This is the main plate of a rolling carriage at one end of a gantry bridge. Datum: the middle of the carriage on the runway's centre line; x along it, y outward.

- On top: two beam feet, 190 (x) x 220, centred at x = ±195, y = 0. Each has four M16 screws at ±72, ±75 and two 12 mm dowels at ±72, 0.
- Below: three roller blocks, 90 x 50, centred at x = -358, 38 and 358, y = 171, each with two M16 screws from above, 50 apart. Their rollers run at y = 124.5.
- An upright plate, y = 125 to 140, stiffens the full length; bumper tubes end at x = ±415, a cable arm starts at y = 215.
- An M10 adjusting screw at (-80, -130); two M6 earth screws at (310, -90) and (382, -125).
- Load: 34 kN, from feet to rollers.
- Feet and blocks need true seats after welding.
- 20 a year, for dusty halls.

Feet and roller blocks sit on opposite faces, side by side, so one flat plate can join them. It is 830 x 375 x 20 mm in S355, from y = -160 to 215, laser-cut.

The upright plate takes the bending along the runway. Across it, the worst place is the blocks' inner edge: 34 kN x 21.5 mm over three 90 mm widths gives about 43 MPa.

Welding warps a plate like this, so the seats are made afterwards. Once the carriage is stress-relieved, 0.5 mm is ground off: underneath in a strip from y = 143 outward, and on top in two lands, each 3 mm wider than its foot on either side. The strips don't overlap, so the plate is 19.5 mm thick at every seat.

The feet's M16 holes are tapped in the plate, which saves nuts underneath. The blocks' holes are 17.5 mm, so each block can be shifted to set its side roller. The dowel holes fix the beams once the bridge is square.

CAD program (FreeCAD, mm):

```python
"""Rear end deck."""

import FreeCAD as App
import Part
from FreeCAD import Vector

SKIM = 0.5  # ground off a face
CORNER = 12  # radius of free plate corners
CLEAR = {4: 4.5, 6: 6.6, 8: 9, 10: 11, 12: 13.5, 16: 17.5, 20: 22, 24: 26}
DOWEL = (12, 35)  # a dowel that joins two pieces has its hole drilled and reamed through both at assembly, once they are set and screwed tight


def grid(a, b, x=0, y=0):
    """The corners of a rectangle a x b about (x, y)."""
    return [(x + i * a / 2, y + j * b / 2) for i in (-1, 1) for j in (-1, 1)]


def pair(a, y=0, x=0):
    return [(x - a / 2, y), (x + a / 2, y)]


RACK_SEAT_V = -80
SMALL = dict(plate_z=40, plate_t=20)  # X: 2 kW motor with flange 130, reducer of size 120
JACK_SCREW = (10, 80)
X_PINION_U = -90
END_DECK = (830, 375, 20)
END_DECK_V = 27.5
LAND_PAST = 3  # the welded end carriage is stress-relieved, and ground over the roller blocks and under the beams' feet, and so far round them
ROLLER_US = (-358, 38, 358)
ROLLER_BLOCK, ROLLER_BLOCK_V = (90, 50), 146
ROLLER_SCREW, ROLLER_SCREW_PITCH = (16, 40), 50
GIRDER_U = 195
FOOT = (190, 220, 20)  # dowelled to the deck once the bridge is square
FOOT_SCREW, FOOT_SCREWS, FOOT_DOWELS = (16, 40), grid(144, 150), pair(144)
ROLLER_SCREWS = [spot for u in ROLLER_US for spot in pair(ROLLER_SCREW_PITCH, ROLLER_BLOCK_V + ROLLER_BLOCK[1] / 2, u)]
X_JACK_AT = (X_PINION_U + 10, RACK_SEAT_V - SMALL["plate_z"] - SMALL["plate_t"] / 2)
EARTH_SCREW = (6, 16)
BRIDGE_EARTHS = [(310, -90), (382, -125)]


def holes(d, spots):
    """Cylinders right through the deck."""
    return [Part.makeCylinder(d / 2, END_DECK[2] + 2, Vector(x, y, -1)) for x, y in spots]


def rounded(a, b, t, r=CORNER, x=0, y=0):
    plate = Part.makeBox(a, b, t, Vector(x - a / 2, y - b / 2, 0))
    return plate.makeFillet(r, [e for e in plate.Edges if e.BoundBox.ZLength > t / 2])


def end_deck_lands():
    """Each as (face, from (x, y), to (x, y)): over the roller blocks, and under each beam's foot."""
    inner, outer = (v for v, _ in pair(END_DECK[1], x=END_DECK_V))
    half = FOOT[0] / 2 + LAND_PAST
    lands = [(-1, (-END_DECK[0] / 2, ROLLER_BLOCK_V - LAND_PAST), (END_DECK[0] / 2, outer))]
    lands += [(1, (u - half, inner), (u + half, FOOT[1] / 2 + LAND_PAST)) for u in (-GIRDER_U, GIRDER_U)]
    return lands


t = END_DECK[2]
deck = rounded(*END_DECK, CORNER / 2, y=END_DECK_V)
for face, (x0, y0), (x1, y1) in end_deck_lands():
    deck = deck.cut(Part.makeBox(x1 - x0, y1 - y0, SKIM, Vector(x0, y0, (t - SKIM) * (face > 0))))

drilled = holes(CLEAR[ROLLER_SCREW[0]], ROLLER_SCREWS)
for u in (-GIRDER_U, GIRDER_U):
    drilled += holes(FOOT_SCREW[0], [(u + a, b) for a, b in FOOT_SCREWS])
    drilled += holes(DOWEL[0], [(u + a, b) for a, b in FOOT_DOWELS])
drilled += holes(JACK_SCREW[0], [X_JACK_AT])
drilled += holes(EARTH_SCREW[0], BRIDGE_EARTHS)

result = deck.cut(Part.makeCompound(drilled)).removeSplitter()
Part.show(result)
```
